This is the upright of a counter-top stand that holds an artificial hand, and staff carry the 1.65 kg set by it. Measured from its foot, it rests on four M3 pillars 20 mm high, on a 44.5 mm radius, and passes through a 98.8 mm hole in a disc that is lowered over it and rises to 37 mm. At the top, no higher than 250 mm, it takes a metal socket 47.7 mm across and 14 mm deep under a 51 mm rim. Four M2.5 threads lie in the socket's side, 10 mm below the rim, and it passes on 1.5 N m of twist. A battery of 37 × 68 × 19 mm lies inside the foot. A 19 mm switch, with two screws at opposite corners, 8.6 mm up or down and 10.3 mm sideways from its centre, sits 35.5 mm up on one side, and an 8 mm charging socket 43 mm up on the other. We need 500 a year, in a visible colour.

The column has to be wide at the foot for the battery and slim at the wrist, and it is seen from all sides. I mould it in PC-ABS, coloured through. It flares from 54 mm at the top to 98.4 mm at the foot, so one long core draws out downward and the disc still passes over it.

The wall is 2.4 mm. Behind the pillars it thins to 1.6 mm at the very foot, where the recesses widen by their draft; at the lugs it is 2.8 mm. It grows to 3.2 mm round the socket, where the four countersunk screws sit; 1.5 N m puts only about 15 N on each. If the long core's draft ran on to the top, it would leave 0.35 mm between wall and socket at these screws. Driven hard, they would pull the wall in and could crack it. So the mould's upper half forms the top 14 mm of the bore, which is narrowest at the socket's lower end. That leaves under 0.1 mm at the screws, and then the wall rests on the metal. They are still turned only until their heads seat; a nylon patch keeps them there. Two flat panels, 38 mm from the axis, carry the switch and the charging socket. They are 2.9 mm thick there and 2.5 mm at the foot, for the core's draft. Each lies in a window formed by its own slide.

Four recesses in the foot leave 3 mm lugs on top of the pillars, with room above for a driver. The four holes for the rim screws run across every draw, so they are drilled in a jig. The two for the switch screws lie along their slide's draw; they are drilled too, which spares the slide two thin pins.

The model, in FreeCAD:

```python
"""Column."""

import math
import FreeCAD as App
import Part
from FreeCAD import Vector

CLEAR = {1.6: 1.8, 2: 2.2, 2.5: 2.7, 3: 3.4}
SUNK_HEAD = {1.6: 3, 2: 4.48, 2.5: 5.6, 3: 6.72}  # ISO 7046 and ISO 10642
PILOT = {2.2: 1.8, 2.9: 2.3}  # for thread-forming screws in plastics
DRAFT, FINE_DRAFT, SHUT_DRAFT = 1, 0.6, 3
COLUMN_H, COLUMN_R, COLUMN_WALL, COLUMN_FOOT_R, COLUMN_FOOT_H = 210, 27, 2.4, 49.2, 36
PANEL_T, COLUMN_BORE, COLUMN_LEAD_IN = 3, 23.9, 0.5  # the wall is thicker at the panels and round the wrist
FLARE = [(48.7, COLUMN_FOOT_H), (38.5, 54), (33, 71), (29.9, 95), (28.5, 122), (27.5, 170)]
RECESS_CIRCLE, RECESS_R, RECESS_W, LUG = 44.5, 4, (26, 17), (20, 23)
WINDOW_W, WINDOW_TOP, PANEL, PORT_W, PORT_Z = 26, 47, 38, 22, (3, 21)
SWITCH_Z = 35.5
SWITCH_D = 19
SWITCH_SCREWS = [(-8.6, -10.3), (8.6, 10.3)]
JACK_Z = 43
JACK_D = 8
JACK_WINDOW_TOP = 49.5
RIM_SCREW_Z = -10
SOCKET_END = -14  # from the column's top, like the rim screws


def pos(x, y=0, z=0):
    return App.Placement(Vector(x, y, z), App.Rotation())


def rot(axis, angle):
    return App.Placement(Vector(0, 0, 0), App.Rotation(axis, angle))


X_AXIS, Y_AXIS, Z_AXIS = Vector(1, 0, 0), Vector(0, 1, 0), Vector(0, 0, 1)
ALONG_X = rot(Y_AXIS, 90)
AGAINST_X = rot(Y_AXIS, -90)
PANELS = [rot(Z_AXIS, turn) * pos(PANEL) for turn in (0, 180)]
SWITCH = PANELS[0] * pos(0, 0, SWITCH_Z) * ALONG_X
DIAGONALS = [rot(Z_AXIS, 90 * k + 45) for k in range(4)]


def outline(corners, z):
    """A polygon at a height; a third number rounds that corner."""
    points = [Vector(corner[0], corner[1], z) for corner in corners]
    starts, ends, arcs = [], [], []
    for i, point in enumerate(points):
        start, end, arc = point, point, None
        if len(corners[i]) == 3:
            radius = corners[i][2]
            a = (points[i - 1] - point).normalize()
            b = (points[(i + 1) % len(points)] - point).normalize()
            half = a.getAngle(b) / 2
            start = point + a * (radius / math.tan(half))
            end = point + b * (radius / math.tan(half))
            middle = point + (a + b).normalize() * (radius / math.sin(half) - radius)
            arc = Part.Arc(start, middle, end).toShape()
        starts.append(start)
        ends.append(end)
        arcs.append(arc)
    edges = []
    for i in range(len(points)):
        if arcs[i]:
            edges.append(arcs[i])
        edges.append(Part.LineSegment(ends[i], starts[(i + 1) % len(points)]).toShape())
    return Part.Wire(edges)


def rectangle(us, vs, radius):
    return [(us[i], vs[k], radius) for i, k in ((0, 0), (1, 0), (1, 1), (0, 1))]


def both(size):
    return -size, size


def tapered(plane, corners, start, end, draft):
    """A convex polygon between two offsets of its plane, with sides that lean out by the draft on the way; a third number rounds that corner."""
    grow = abs(end - start) * math.tan(math.radians(draft))
    points = [Vector(corner[0], corner[1], 0) for corner in corners]
    sides = [(b - a).normalize() for a, b in zip(points, [*points[1:], points[0]])]
    up = sides[0].cross(sides[1]).normalize()
    normals = [side.cross(up) for side in sides]
    moved = [point + (a + b) * (grow / (1 + a.dot(b))) for point, a, b in zip(points, [normals[-1], *normals], normals)]
    grown = [(point.x, point.y, *(radius + grow for radius in corner[2:])) for point, corner in zip(moved, corners)]
    solid = Part.makeLoft([outline(corners, start), outline(grown, end)], True, True)
    return solid.transformed(plane.toMatrix())


def cone(at, diameter, length, draft):
    """A boss or a core pin up the Z of 'at', which widens by the draft."""
    solid = Part.makeCone(diameter / 2, diameter / 2 + length * math.tan(math.radians(draft)), length)
    return solid.transformed(at.toMatrix())


def hole(at, diameter, depth, mouth=0):
    """A hole from the face at 'at' down its Z, with a 90 degree mouth of that diameter."""
    top = [(mouth / 2, 0), (diameter / 2, (diameter - mouth) / 2)] if mouth else [(diameter / 2, 0)]
    profile = [(0, 0), *top, (diameter / 2, -depth), (0, -depth), (0, 0)]
    face = Part.Face(Part.makePolygon([Vector(r, 0, z) for r, z in profile]))
    return face.revolve(Vector(0, 0, 0), Z_AXIS, 360).transformed(at.toMatrix())


SIDE = rot(Vector(1, 1, 1), 120)  # x along Y, y along Z, normal along X


def lean(height, draft=DRAFT):
    return height * math.tan(math.radians(draft))


def column_body(inset=0.0, top_r=COLUMN_R):
    """The column's outer form, or the same that much further in."""
    flare = [Vector(r - inset * (1.15 if r > 35 else 1), 0, z) for r, z in FLARE]
    flare[0] = Vector(FLARE[0][0] - inset, 0, COLUMN_FOOT_H - 0.3 * inset)
    top = Vector(top_r, 0, COLUMN_H)
    spline = Part.BSplineCurve()
    spline.interpolate(Points=flare, InitialTangent=Vector(-0.6, 0, 0.8), FinalTangent=(top - flare[-1]).normalize())
    rest = Part.makePolygon([
        flare[-1], top, Vector(0, 0, COLUMN_H), Vector(0, 0, 0), Vector(COLUMN_FOOT_R - inset, 0, 0), flare[0],
    ])
    face = Part.Face(Part.Wire([spline.toShape(), *rest.Edges]))
    body = face.revolve(Vector(0, 0, 0), Z_AXIS, 360)
    return body.transformed(rot(Z_AXIS, -100).toMatrix())


def recess(place, width, start, end, draft, grow=0.0):
    """A rounded vee in the column's foot, from one height to the other."""
    angle, reach, radius = math.atan2(width / 2, 11.5), COLUMN_FOOT_R + 1, RECESS_R + grow
    apex = RECESS_CIRCLE - radius / math.sin(angle)
    return tapered(place, [(apex, 0, radius), *((reach, y) for y in both((reach - apex) * math.tan(angle)))], start, end, draft)


def pillar_recesses():
    return [recess(place, RECESS_W[0], LUG[0], -1, SHUT_DRAFT) for place in DIAGONALS]


def screw_recesses():
    return [recess(place, RECESS_W[1], LUG[1], 60, DRAFT) for place in DIAGONALS]


def lug_holes():
    return [cone(place * pos(RECESS_CIRCLE, 0, LUG[0]), CLEAR[3], LUG[1] - LUG[0], DRAFT) for place in DIAGONALS]


WINDOWS = [(SWITCH_Z, SWITCH_D, WINDOW_TOP), (JACK_Z, JACK_D, JACK_WINDOW_TOP)]


def window(panel, z, diameter, top, reach=14):
    """A window in the foot, from its panel outward, with the port and the round hole in that panel."""
    opening = tapered(panel * SIDE, rectangle(both(WINDOW_W / 2), (-2, top), 0.6), 0, reach, DRAFT)
    port = tapered(panel * SIDE, rectangle(both(PORT_W / 2), PORT_Z, 1), 0, -PANEL_T - 1, -DRAFT)
    round_hole = cone(panel * pos(0, 0, z) * AGAINST_X, diameter + 0.5, PANEL_T + 1, -DRAFT)
    return opening.fuse(port).fuse(round_hole)


def column_room():
    room = column_body(COLUMN_WALL, COLUMN_BORE)
    # the socket's seat is formed from above, so that the wall lies close to the socket at the rim screws
    room = room.cut(Part.makeCylinder(COLUMN_R, 1 - SOCKET_END, Vector(0, 0, COLUMN_H + SOCKET_END)))
    room = room.fuse(cone(pos(0, 0, COLUMN_H + SOCKET_END), 2 * COLUMN_BORE, -SOCKET_END, FINE_DRAFT)).removeSplitter()
    for place in DIAGONALS:
        room = room.cut(recess(place, RECESS_W[0], -1, 64, FINE_DRAFT, COLUMN_WALL + 0.2))
    for panel in PANELS:
        behind = lean(JACK_Z + 1, FINE_DRAFT) - PANEL_T + 0.07
        room = room.cut(tapered(panel, rectangle((behind, 20), both(WINDOW_W / 2 + COLUMN_WALL - 0.3), 2), -1, 64, FINE_DRAFT))
    return room


RIM_HOLES = [place * pos(COLUMN_R + 0.2, 0, COLUMN_H + RIM_SCREW_Z) * ALONG_X for place in DIAGONALS]
RIM_SINK = SUNK_HEAD[2.5] + 0.4


def column_blank():
    """The column as moulded."""
    column = column_body().cut(column_room())
    column = column.cut(pillar_recesses() + screw_recesses())
    column = column.cut([window(panel, *sizes) for panel, sizes in zip(PANELS, WINDOWS)] + lug_holes())
    column = column.cut(hole(pos(0, 0, COLUMN_H), 2 * COLUMN_BORE - 1, 2, 2 * (COLUMN_BORE + COLUMN_LEAD_IN)))  # lead-in
    return column.removeSplitter()


column = column_blank()
for x, y in SWITCH_SCREWS:
    column = column.cut(hole(SWITCH * pos(x, y), PILOT[2.2], PANEL_T + 1))
for seat in RIM_HOLES:
    column = column.cut(hole(seat, CLEAR[2.5], COLUMN_R - COLUMN_BORE + 1, RIM_SINK))

result = column.removeSplitter()
Part.show(result)
```
